Small bought hinges join a drone's ailerons to its wings. Their shanks would tear out of bare foam, so each needs an anchor.
- Datum: hinge line. The flat underside of wing and aileron is 6 mm below it.
- Shank: 3 mm diameter, square to the hinge line and level with it, reaching 20 mm from it, glued in.
- The hinge's knuckle needs a recess that ends 5.2 mm from the hinge line.
- Foam depth above the underside: at least 9 mm, out to 20 mm from the hinge line.
- A glass skin is laid over the underside afterwards and must stay flat. It covers the upper side too, which is at most 18.5 mm above the underside at the anchors.
- Load: 45 N in any direction, if a stalled servo pulls on one hinge alone.
- Three hinges on each of two ailerons, with an anchor on both sides of each hinge: 600 a year.

Foam can't take a point load, so the block spreads it over an area under the glass. A plate of 30 × 16.5 mm turns 45 N through its middle into 45 / 495 = 0.09 MPa. It is 1 mm thick and lies flush in the underside, so the skin passes over it without a step.

A rib, 7 mm wide and 12 mm long, rises from the plate and holds the shank. It is 19 mm high in all, so it passes right through the foam, which is at most 18.5 mm deep there. Once the block is glued in, the rib is cut flush with the upper side, and its end is roughened and glued to the skin there too. The 3.3 mm bore leaves 0.15 mm of glue round the shank, and at least 1.35 mm of nylon above it after the cut.

With a rib that ended inside the foam, the block would miss the load of 45 N square to the underside. This acts at the hinge line, 14.75 mm from the plate's middle, and its moment of 664 N mm would add 664 / (30 × 16.5² / 6) = 0.49 MPa at the edge nearest the hinge. That would make 0.58 MPa, about twice the 0.3 MPa that light polystyrene foam bears. Glued to both skins, which are at least 9 mm apart, the rib hands them the moment with 664 / 9 = 74 N each, or 0.9 MPa in the glue on its end. Epoxy holds about 3 MPa on roughened nylon. The foam beside the rib is left with the load alone, 45 / (495 - 84) = 0.11 MPa.

The rib's seat in the foam, 7.4 × 12.4 mm, must therefore go right through. I ask this of the designer of the wing's and the aileron's cores.

Plate and rib start 6.5 mm from the hinge line, clear of the knuckle's recess. R2.5 corners match what a router leaves in foam.

I print it in PA12 powder. Hundreds of such small pieces nest in a few builds without a mould. The block is symmetrical, so one shape fits wing and aileron, left and right.

CAD program (FreeCAD, mm):

```python
"""Aileron hinge block. For a flat face, drawn from its hinge"""

import FreeCAD as App
import Part
from FreeCAD import Vector

AILERON_AT = (312, -147, 6)
NOTCH_R = 2.5
BLOCK_W, BLOCK_Y, BLOCK_T, BLOCK_BORE = 30, (6.5, 23), 1, 3.3
BLOCK_RIB_W, BLOCK_RIB_Y, AILERON_RIB = 7, (6.5, 18.5), 19  # the rib passes right through the foam, and is cut flush with the upper side


def span(size, centre=0):
    return centre - size / 2, centre + size / 2


def seat(x, y, z, depth):
    """A block over the spans x and y, with rounded upright edges."""
    box = Part.makeBox(x[1] - x[0], y[1] - y[0], depth, Vector(x[0], y[0], z))
    upright = [e for e in box.Edges if e.BoundBox.ZLength > depth / 2]
    return box.makeFillet(NOTCH_R, upright)


half = AILERON_AT[2]  # The flat underside, so far below the hinge line; z points up into the foam.
rib = AILERON_RIB

plate = seat(span(BLOCK_W), BLOCK_Y, -half, BLOCK_T)
block = plate.fuse(seat(span(BLOCK_RIB_W), BLOCK_RIB_Y, -half, rib)).removeSplitter()

reach = BLOCK_RIB_Y[1] + 2
bore = Part.makeCylinder(BLOCK_BORE / 2, 2 * reach, Vector(0, -reach, 0), Vector(0, 1, 0))

result = block.cut(bore)
Part.show(result)
```
